The earth wire of a mains power supply ends on a small circuit board, and the aluminium case must be bonded to it. This part makes that bond and holds the board's edge to the case.

- The board is 1.6 mm thick and stands square to the case wall, its edge 0.3 mm away.
- An M3 screw comes from outside through the 1.52 mm wall, 4.5 mm above the board's face, and reaches 4.5 mm inside.
- The board has two 1.8 mm plated holes, 4 mm from the wall and 10.1 mm apart, centred on the screw.
- It carries fault current until a 4 A slow fuse clears. The wire's own terminal has a tail of 1.6 mm²; offer no less.
- Nobody can reach inside with a nut or a spanner once the board is in.

With no access from inside, the thread has to be in the part itself, and the part has to solder well. Brass C260, tinned, does both and conducts about twice as well as steel. It is stamped and folded from 0.91 mm strip.

The shape is a channel 11 mm wide and 9 mm high. Its web lies flat on the wall, and an extruded collar lengthens the M3 thread to 1.91 mm, nearly four turns; the strip alone would give under two. The two legs reach 6 mm inward and stand on the board, so the screw's torque does not fall on the solder alone.

Each leg ends in a tail 1.3 × 0.91 mm, whose 1.59 mm diagonal enters the 1.8 mm hole. Together they have 2.4 mm², more than the terminal's tail. They are 3.2 mm long and show 1.6 mm below the board for the joint.

CAD program (CadQuery, mm):

```python
"""Earth bracket. A channel on two solder tails; its tapped web, on x = 0, lies against the chassis."""

import cadquery as cq

M3 = 3
TAIL_W = 1.3
TAIL_L = 3.2
EARTH_T, EARTH_W, EARTH_H, EARTH_LEG, EARTH_COLLAR = 0.91, 11, 9, 6, 1
EARTH_TAIL = 4

t, y = EARTH_T, EARTH_W / 2
near, far = TAIL_W / 2 - EARTH_TAIL, -TAIL_W / 2 - EARTH_TAIL

# Bent channel, open towards -x
channel = (
    cq.Workplane("XY", origin=(-EARTH_LEG, 0, -TAIL_L))
    .box(EARTH_LEG, EARTH_W, TAIL_L + EARTH_H, centered=(False, True, False))
    .edges("|Z and >X")
    .fillet(2 * t)
)
inside = (
    cq.Workplane("XY", origin=(-EARTH_LEG, 0, -TAIL_L))
    .box(EARTH_LEG - t, EARTH_W - 2 * t, TAIL_L + EARTH_H, centered=(False, True, False))
    .edges("|Z and >X")
    .fillet(t)
)

# Side outline of the legs and their solder tails
outline = (
    cq.Workplane("XZ", origin=(0, y, 0))
    .polyline([
        (1, 0), (1, EARTH_H), (-EARTH_LEG, EARTH_H), (-EARTH_LEG, 0),
        (far, 0), (far, -TAIL_L), (near, -TAIL_L), (near, 0),
    ])
    .close()
    .extrude(EARTH_W)
    .edges("|Y and <Z").fillet(0.4)
    .edges("|Y and <X and >Z").fillet(1)
    .edges(cq.selectors.NearestToPointSelector((-EARTH_LEG, 0, 0))).fillet(0.5)
)

# Extruded M3 collar
web = cq.Workplane("YZ", origin=(0, 0, EARTH_H / 2))
collar = web.circle((M3 + t) / 2).extrude(-(t + EARTH_COLLAR))
bore = web.circle(M3 / 2).extrude(-(t + EARTH_COLLAR))

result = channel.cut(inside).intersect(outline).union(collar).cut(bore)
```
